- Purpose: seal and cushion the glass of a dashboard gauge against splashes from the front.
- Glass: Ø55 × 2, edges chamfered 0.2. Datum is its underside.
- Below: a painted steel ledge at −1.0, flat from Ø48.7 to Ø55.8, then a pocket wall of Ø57.4 with a corner radius of 0.8.
- Above: a metal lip is pressed down to +3.0 and fixed there. It is flat from its Ø48 window out to Ø50.4.
- Nothing may show in the Ø48 window.
- The glass must not touch metal on either face or at its edge.
- −20 to 70 °C for the vehicle's life, with sunlight through the glass.
- 50,000 a year, fitted to the glass before it goes into the gauge.

Two flat rings would seal the faces but leave the glass's edge bare, so I use one channel that wraps the edge. EPDM suits sun, water and this temperature range.

The glass leaves 1.0 mm on each side. The lips are 1.3 mm when free, so on average they are squeezed by 23%, which seals without relying on an exact thickness.

The lips start at Ø48.6, 0.3 mm outside the window's edge, so that a little bulge under the squeeze stays hidden. The channel's floor is Ø55, to fit the glass, and the outside is Ø57.4, to fill the pocket; that leaves 1.2 mm of rubber round the edge. Outer corners of radius 0.8 follow the pocket's corner.

It is compression moulded round a core. To strip it, the Ø48.6 opening must stretch over Ø55, about 13%, which thin EPDM lips take easily. Fitting it to the glass asks for the same stretch.

The part in FreeCAD (millimetres):

```python
"""Lens gasket. A channel round the lens's edge, at its free size; the bezel is rolled shut while a press holds it squeezed."""

import FreeCAD as App
import Part
from FreeCAD import Vector

CASE_D = 60
CASE_T = 0.8
WINDOW_D, LENS_D, LENS_T = 48, 55, 2
GASKET_T = 1.3
SPACER_T = 0.4
SPACER_R = CASE_D / 2 - CASE_T - 0.1

lip, pane, rim = WINDOW_D / 2 + 0.3, LENS_D / 2, SPACER_R - SPACER_T
height = LENS_T + 2 * GASKET_T
base = Vector(0, 0, -GASKET_T)

lens = Part.makeCylinder(pane, LENS_T)
window = Part.makeCylinder(lip, height, base)

gasket = Part.makeCylinder(rim, height, base)
gasket = gasket.makeFillet(0.8, [e for e in gasket.Edges if isinstance(e.Curve, Part.Circle)])

result = gasket.cut(window).cut(lens)
Part.show(result)
```
